- Job: a foot under the nose of a boat trailer's drawbar. It anchors the safety rope, and the nose lands on it if the parking wheel is removed or gives way.
- Drawbar: steel tube 60 mm wide. Its underside is flat over the middle 44 mm, with 8 mm corner radii. Datum: the tube's front end and underside.
- The coupling covers both sides of the tube down to the underside. It reaches 203 mm ahead of the datum and 4 mm below it, and must not touch the ground.
- The tyres, 580 mm across, stand on the ground 2,990 mm behind the datum and 470 mm below it.
- Rope: swaged eye 8 mm thick for an M10 bolt, lying upright beside the foot.
- Loads: 750 N from the ground; 3.7 kN forward from the rope if the coupling lets go.
- Salt water and grit. 600 a year.

The line from the tyres to the coupling's lowest front edge passes about 35 mm below the drawbar's nose, so the foot must be deeper than that. At 56 mm it keeps the coupling about 20 mm off the ground.

A U of 3 mm S355 plate, laser cut and folded, does both jobs. Its closed side is the runner, 105 mm long, and its bends round the two long edges. With the nose down the foot tilts about 8° and lands on its front edge, which would dig in if it were left square and the foot were dragged. That edge is therefore rounded to 2 mm, on round the bends and up the outside of the legs, before the foot is welded on. Its open side is welded to the drawbar. At 48 mm wide, the legs stand at the edges of the tube's flat, with 6 mm outside each for the weld. The open ends let water and zinc run out.

An 11 mm hole crosses both legs at half height, so the rope can be bolted on either side. It lies 20 mm from the front end. At 3.7 kN the bolt presses on 10 x 3 mm of leg, which is 123 MPa.

The model, in CadQuery:

```python
"""Skid.

The origin is under the middle of the runner, x to the rear and z up.
The drawbar's front end and underside lie 60 mm ahead of it and 56 mm above.
"""

import cadquery as cq

M10 = 11
SKID = (105, 48, 56, 3)
SKID_HOLE = 20
FRONT_R = 2  # the foot lands on this edge


def channel(length, width, height, t, r=1):
    """A U that stands on the origin, its front end rounded outside."""
    outside = (
        cq.Workplane("XY")
        .box(length, width, height, centered=(True, True, False))
        .edges("|X and <Z")
        .fillet((r + 1) * t)
        .faces("<X")
        .edges("not >Z")
        .fillet(FRONT_R)
    )
    inside = (
        cq.Workplane("XY", origin=(0, 0, t))
        .box(length + 2, width - 2 * t, height, centered=(True, True, False))
        .edges("|X and <Z")
        .fillet(r * t)
    )
    return outside.cut(inside)


length, width, height, t = SKID
hole = (
    cq.Workplane("XZ", origin=(SKID_HOLE - length / 2, 0, height / 2))
    .circle(M10 / 2)
    .extrude(width, both=True)
)

result = channel(length, width, height, t).cut(hole)
```
